- Carries a short gear shaft through one leg of a robot's wrist yoke. Used at two places, 104 mm apart; at one it is also the pin about which the yoke bends.
- Datum: the wrist's centre line, measured outward along the shaft.
- Yoke: a 55 mm bore whose outer face is at 80 mm; at the pivot it is 11 mm long. The recess outside is 114 mm wide. Round each bore, four M5 threads on a 68 mm circle run right through the leg.
- On the shaft: a mitre gear up to 38 mm, two ball bearings 17 × 35 × 10, and a spur gear 108 mm across that starts at 88.
- At the pivot, a 55 × 80 × 13 ball bearing sits at 45 to 58 mm and a lip seal runs at 58 to 66.
- Load through that bearing about 9 kN; swing ±125°; shaft up to 2,970 rpm.
- Grease inside, wash water at the gap between seal and yoke.
- Two per robot: 400 a year.

One sleeve does both jobs. Its outside is a steady 55 mm, which fits the yoke's bore, carries the pivot bearing and gives the seal its track. That calls for steel; C45 is strong enough, as 9 kN at 18 mm from the yoke bends it to about 10 MPa. But bare C45 rusts at 66 to 69 mm, where wash water reaches it, and the rust creeps under the seal's lip and wears it out. So the piece is made of stainless steel X20Cr13, hardened and tempered, which is at least as strong.

The sleeve goes in from outside, through the seal. A plain 0.5 mm chamfer is 54 mm across at its tip, 3 mm more than a 55 mm seal should meet, and can cut the lip. So the leading end is a smooth cone that grows from 51 to 55 mm across over the first 5 mm; the pivot bearing starts 2 mm further on.

The shaft's bearings go into 35 mm seats at the two ends, 38 mm apart from centre to centre, the widest spread between the gears. A 28 mm bore between them leaves a shoulder for each.

An 80 mm flange, 6 mm thick, rests on the yoke's face. The spur gear passes 2 mm over it, so the four M5 screws are countersunk flush. An O-ring groove lies within the yoke's bore and keeps water from passing there to the gears. The screws' holes lead to the same wet gap, so the screws are set in thread compound that seals them.

All diameters are turned about one axis, and in stainless steel the piece can stay bare. Making both places alike gives one batch of 400 rather than two of 200.

CAD program (CadQuery, mm):

```python
"""Cartridge."""

import cadquery as cq

EDGE = 0.5
PRESS = 0.012
SLIDE = 0.02
CLEARANCE = {5: 5.5}
GLAND_WIDTH = 4
GLAND_DEPTH = 2.4

SMALL_MITRE_BACK = 38
LEG_FLOOR = -80
CARTRIDGE_D = 55

CARTRIDGE_TOP = 6 - LEG_FLOOR
CARTRIDGE_GLAND = -LEG_FLOOR - 5.5
SEAL_LEAD = (2, 5)  # depth and length of the cone that leads it through the pivot's seal

body_r = (CARTRIDGE_D - SLIDE) / 2
gland_r = CARTRIDGE_D / 2 - GLAND_DEPTH
gland_z0 = CARTRIDGE_GLAND - GLAND_WIDTH / 2
gland_z1 = CARTRIDGE_GLAND + GLAND_WIDTH / 2
flange_r = 80 / 2
seat_r = (35 - PRESS) / 2
bore_r = 28 / 2
seat_z0 = SMALL_MITRE_BACK + 10
seat_z1 = CARTRIDGE_TOP - 10

outside = [
    (body_r - SEAL_LEAD[0], SMALL_MITRE_BACK),
    (body_r, SMALL_MITRE_BACK + SEAL_LEAD[1]),
    (body_r, gland_z0 - EDGE),
    (body_r - EDGE, gland_z0),
    (gland_r, gland_z0),
    (gland_r, gland_z1),
    (body_r - EDGE, gland_z1),
    (body_r, gland_z1 + EDGE),
    (body_r, -LEG_FLOOR),
    (flange_r - EDGE, -LEG_FLOOR),
    (flange_r, -LEG_FLOOR + EDGE),
    (flange_r, CARTRIDGE_TOP - EDGE),
    (flange_r - EDGE, CARTRIDGE_TOP),
]
inside = [
    (seat_r + EDGE, SMALL_MITRE_BACK),
    (seat_r, SMALL_MITRE_BACK + EDGE),
    (seat_r, seat_z0),
    (bore_r + EDGE, seat_z0),
    (bore_r, seat_z0 + EDGE),
    (bore_r, seat_z1 - EDGE),
    (bore_r + EDGE, seat_z1),
    (seat_r, seat_z1),
    (seat_r, CARTRIDGE_TOP - EDGE),
    (seat_r + EDGE, CARTRIDGE_TOP),
]

# Of stainless steel X20Cr13, as wash water reaches it beside the seal's lip
result = (
    cq.Workplane("XZ")
    .polyline(outside + inside[::-1])
    .close()
    .revolve(360, (0, 0, 0), (0, 1, 0))
    .faces(">Z")
    .workplane(origin=(0, 0, CARTRIDGE_TOP))
    .polarArray(34, 45, 360, 4)
    .cskHole(CLEARANCE[5], 2.24 * 5, 90)
)
```
